The last gear of a ball launcher's feed turns the wheel that picks up balls. It carries that wheel through a fixed ABS sleeve. Distances run from the sleeve's rear end.

- Sleeve: 26 mm long, bore 12.2 mm at the rear, narrowing forward by 0.6° a side.
- Driving pinion: acetal, behind the sleeve's end, 12 teeth, module 0.8, 20°, shift +0.3, 38.4 mm off axis. It reaches from 0.5 ahead to 4.3 behind. A 49 mm wheel on its post ends 0.5 ahead.
- A cover lies 5 mm behind.
- Pickup wheel: a hexagon socket, 9.1 mm across flats, starts 26.2 mm ahead and is 7.8 mm deep. A 2.9 mm tapping screw from the front holds the wheel.
- Ratio 7:1; 30 rpm; 0.32 N m running, 1.1 N m in a jam. No regular greasing.
- 10,000 a year.

Gear, shaft and coupling can be one moulding, which saves a steel shaft and its joints. Acetal suits all three: it slides well in ABS and makes sound gear teeth. But the pinion is acetal too, and the two wear fast on each other when dry. The teeth must be greased once, at assembly, with a grease that is safe for ABS.

The gear has 84 teeth, 4 mm wide, with a shift of -0.3 to suit the pinion. A jam puts 1.1/0.0336 = 33 N on a tooth, or about 24 MPa at its root, well under acetal's strength.

The journal is 12 mm at the gear and tapers by 0.6° a side like the sleeve, so mould draft costs no bearing length. It ends in a hexagon 9 mm across flats and 8 mm long. Taken as a 9 mm bar, that sees about 8 MPa in shear.

A 7 mm bore from behind leaves walls near 2.5 mm, so the journal's rear 21 mm cools evenly and stays round. A 2 mm wall separates the bore from the screw's 2.3 mm pilot hole. The journal's front 5 mm lies beyond the bore, with up to 4.7 mm of acetal round the pilot hole. It will shrink more, so the mould must be corrected there after the first shots. A recess thins the gear's web to 2 mm.

The model, in CadQuery:

```python
"""Main gear. Gear, hollow journal and hexagon in one; z = 0 is its rear face, 4.3 mm behind the sleeve's rear end, and z runs forward."""

import math
import cadquery as cq

DRAFT = 0.6
PILOT_D = 2.3
EDGE_BREAK = 0.3
FEED_MODULE = 0.8
MAIN_TEETH = 84
SHIFT = 0.3
MAIN_FACE = 4
GEAR_REAR = 126.3
JOURNAL_D = 12
JOURNAL_FRONT = 96
HEX_FLATS = 9
PICKUP_Y = 85


def tan(angle):
    return math.tan(math.radians(angle))


def polar(radius, angle):
    return (radius * math.cos(math.radians(angle)), radius * math.sin(math.radians(angle)))


def pin(z, d, depth, taper=DRAFT):
    """Round boss or core pin, of diameter d at height z; it runs down if depth is negative."""
    end = d / 2 - abs(depth) * tan(taper)
    return cq.Workplane(obj=cq.Solid.makeCone(d / 2, end, abs(depth), cq.Vector(0, 0, z), cq.Vector(0, 0, math.copysign(1, depth))))


def teeth(module, count, shift=0.0):
    """Outline of involute teeth, 20 degrees, with a tooth on the x axis."""
    pitch = module * count / 2
    base, tip, root = pitch * math.cos(math.radians(20)), pitch + module * (1 + shift), pitch - module * (1.25 - shift)

    def unwound(r):
        return math.degrees(math.sqrt((r / base) ** 2 - 1) - math.acos(base / r))

    half = math.degrees((math.pi / 2 + 2 * shift * tan(20) - 0.09) / count) + unwound(pitch)  # backlash 0.18 module a pair
    mid = (root + tip) / 2

    def at(r, side, k):
        return polar(r, k * 360 / count + side * (half - unwound(r)))

    profile = cq.Workplane("XY").moveTo(*at(root, -1, 0))
    for k in range(count):
        if k:
            profile = profile.lineTo(*at(root, -1, k))
        profile = (
            profile.threePointArc(at(mid, -1, k), at(tip, -1, k))
            .lineTo(*at(tip, 1, k))
            .threePointArc(at(mid, 1, k), at(root, 1, k))
        )
    return profile.close()


face, web_r = MAIN_FACE, FEED_MODULE * MAIN_TEETH / 2 - 3.6
journal, tip = GEAR_REAR - JOURNAL_FRONT, GEAR_REAR - PICKUP_Y - 3

recess = (
    cq.Workplane("XZ")
    .polyline([(7, 0), (7.2, 2), (web_r - 0.2, 2), (web_r, 0)])
    .close()
    .revolve(360, (0, 0, 0), (0, 1, 0))
)
hexagon = (
    cq.Workplane("XY", origin=(0, 0, journal))
    .polygon(6, 2 * HEX_FLATS / math.sqrt(3))
    .extrude(tip - journal, taper=DRAFT)
)

gear = teeth(FEED_MODULE, MAIN_TEETH, -SHIFT).extrude(face).cut(recess)
gear = gear.union(pin(face, JOURNAL_D, journal - face)).faces(">Z").edges().chamfer(EDGE_BREAK)
gear = gear.union(hexagon).faces(">Z").edges().chamfer(0.5)
gear = gear.cut(pin(0, JOURNAL_D - 5, tip - 13)).cut(pin(tip, PILOT_D, -11))

result = gear
```
